A small chain wheel on a gearhead's shaft; it raises and lowers a robot's flippers.

- Chain 06B-2: pitch 9.525, rollers 6.35, rows 10.24 apart, side plates 8.2 high. The driven wheel has 18 teeth and turns at half the speed.
- All distances from the gearhead's face: the rows run at 15.26 and 25.5.
- The shaft is a hexagon, 12 across flats, from 3.5 to 29.5.
- A bracket ends at 8 and a bearing bridge begins at 33. The bridge's legs stand 22 from the shaft's axis.
- Torque 30 N m continuous, and 48 when the drive's clutch slips, both ways, at about 8 rpm.
- It must stay put along the shaft.
- 80 a year, in a closed, greased hull.

Half of 18 is 9 teeth, on a pitch circle of 27.9 mm. At 48 N m the chain pulls 48 / 0.0139 = 3.5 kN, so I use 42CrMo4. Both rows are turned from one blank, 15.4 mm long and 32 across the tips, then cut together so that their teeth line up.

The neck between the rows is the tight spot. On so few teeth the side plates lie as chords, and their inner edges come within 9.0 mm of the axis. The neck is therefore 17.5 mm across, which clears them by 0.2. Over the hexagon's corners that leaves 1.8 mm of steel.

The hexagon is 12.1 across flats, 0.1 over the shaft, and goes right through so that it can be broached. An M2.5 set screw, 2.5 mm long, sits in the neck between the rows, over a flat, where the hole has 2.7 mm of thread. On the shaft's flat it ends 8.5 mm from the axis, inside the neck. An M3 would foul the chain: the shortest standard one is 3 mm long, so its rim would reach √(9.0² + 1.5²) = 9.1 mm from the axis, 0.1 past the side plates' inner edges.

The part in CadQuery (millimetres):

```python
"""Duplex motor sprocket. z = 0 is the middle of the outer row, 25.5 from the gearhead's face; z points away from the gearhead."""

import math
import cadquery as cq

# Chain 06B-2: breaks at 16.9 kN; pulls 2.2 rated, 3.5 at the clutch's slip
PITCH, ROLLER, TOOTH, ROW = 9.525, 6.35, 5.2, 10.24
SMALL = 9
DRIVE_HEX = 12
CLUTCH_FRONT, CLUTCH_BACK = TOOTH / 2, TOOTH / 2 + ROW
HEX_PLAY = 0.1
HUB = 17.5
LEAD = 0.4


def polar(r, angle, at=(0, 0)):
    return at[0] + r * math.cos(math.radians(angle)), at[1] + r * math.sin(math.radians(angle))


pitch_radius = PITCH / 2 / math.sin(math.pi / SMALL)
tip = (round(2 * pitch_radius) + 4) / 2
half = TOOTH / 2
hub = HUB / 2
bore = (DRIVE_HEX + 0.02) / 2
length = CLUTCH_FRONT + CLUTCH_BACK

# The hub of a duplex sprocket lies between its rows.
sprocket = (
    cq.Workplane("XZ")
    .polyline([
        (bore + LEAD, -CLUTCH_BACK),
        (tip - LEAD, -CLUTCH_BACK),
        (tip, -CLUTCH_BACK + LEAD),
        (tip, half - ROW - LEAD),
        (tip - LEAD, half - ROW),
        (hub, half - ROW),
        (hub, -half),
        (tip - LEAD, -half),
        (tip, -half + LEAD),
        (tip, half - LEAD),
        (tip - LEAD, half),
        (bore + LEAD, half),
        (bore, half - LEAD),
        (bore, -CLUTCH_BACK + LEAD),
    ])
    .close()
    .revolve(360, (0, 0, 0), (0, 1, 0))
)

# Tooth gaps, through both rows
seat, flank, flare = 0.52 * ROLLER, 0.8 * ROLLER, 30
a, b = polar(seat, 90 + flare), polar(seat, 270 - flare)
gap = (
    cq.Workplane("XY", origin=(pitch_radius, 0, -CLUTCH_BACK))
    .moveTo(*a)
    .threePointArc((-seat, 0), b)
    .lineTo(*polar(flank, -flare, b))
    .lineTo(*polar(flank, flare, a))
    .close()
    .extrude(length)
)
for k in range(SMALL):
    sprocket = sprocket.cut(gap.rotate((0, 0, 0), (0, 0, 1), 360 * k / SMALL))

drive = (
    cq.Workplane("XY", origin=(0, 0, -CLUTCH_BACK))
    .polygon(6, (DRIVE_HEX + HEX_PLAY) / math.cos(math.pi / 6))
    .extrude(length)
)

# for a set screw M2.5 x 2.5, which stays under the chain's side plates
set_screw = cq.Workplane("XZ", origin=(0, 10, -ROW / 2)).circle(2.5 / 2).extrude(6)

result = sprocket.cut(drive).cut(set_screw)
```
